This is the adjustable end stop for a slide's return stroke. It sits in a 10 mm thick aluminium cover with a continuous M10 x 1 thread, and a hardened striker, 10 mm across, hits it from inside.

Taking the cover's inner face as datum, the striking face must be adjustable from 6 mm to 24 mm inward. A clamp beside the thread grips it over the first 4.2 mm of the cover, and must still grip at both ends of that range. The user turns it from outside with a 6 mm hexagon key, and nothing wider than the thread may get in the way, because it is also taken out to the rear.

Steady push is up to 163 N, motor force and weight together; a failed stop means 8 kg at 0.8 m/s. The setting must hold within 0.02 mm. Allow for 400 a year, used indoors.

Length follows from the range. With the face 24 mm inside, a 32 mm stud still fills 8 of the cover's 10 mm of thread, including all of the clamped part.

It has no head, just M10 x 1 from end to end, so it can be set anywhere in that range and removed to the rear. Nothing keeps it from being turned further in, though, and past 27 mm the clamp starts to lose its grip. At the 24 mm limit its rear end lies 2 mm below the cover's outer face, and the user must be told to go no deeper. One turn moves the stop 1 mm.

I turn it from 42CrMo4, tempered and blackened, because the face meets a hardened striker at every stroke. Chamfers of 0.8 mm leave a flat striking face 8.4 mm across, with a small centre of 1.5 mm.

The key socket is 6 mm deep in the rear end, with 0.06 mm of play. A 6 mm hole drilled 2 mm deeper gives the hexagon's cutter somewhere to leave its chips. About 0.9 mm of steel remains between the socket's corners and the thread's root.

The part in CadQuery (millimetres):

```python
"""Stop screw, with its striking face on z = 0 and its key end toward +z."""

from math import cos, radians, tan
import cadquery as cq

DRILL_POINT = 140

STOP_D = 10
STOP_L = 32
STOP_KEY = 6
STOP_KEY_DEPTH = 6
STOP_CHAMFER, STOP_FACE_CENTRE, STOP_KEY_PLAY = 0.8, 1.5, 0.06


def drill(d, depth, top):
    """A hole of diameter d to depth, with its drill point below, into -z from z = top."""
    point = d / 2 / tan(radians(DRILL_POINT / 2))
    return (
        cq.Workplane("XZ")
        .polyline([(0, top), (d / 2, top), (d / 2, top - depth), (0, top - depth - point)])
        .close()
        .revolve(360, (0, 0), (0, 1))
    )


length = STOP_L

face_centre = cq.Workplane(obj=cq.Solid.makeCone(STOP_FACE_CENTRE / 2, 0, STOP_FACE_CENTRE / 2))

stop = (
    cq.Workplane("XY")
    .circle(STOP_D / 2)
    .extrude(length)
    .edges("%CIRCLE")
    .chamfer(STOP_CHAMFER)
    .cut(face_centre)
    .cut(drill(STOP_KEY, STOP_KEY_DEPTH + 2, length))
)

key = (
    cq.Workplane("XY", origin=(0, 0, length))
    .polygon(6, (STOP_KEY + STOP_KEY_PLAY) / cos(radians(30)))
    .extrude(-STOP_KEY_DEPTH)
)

result = stop.cut(key)
```
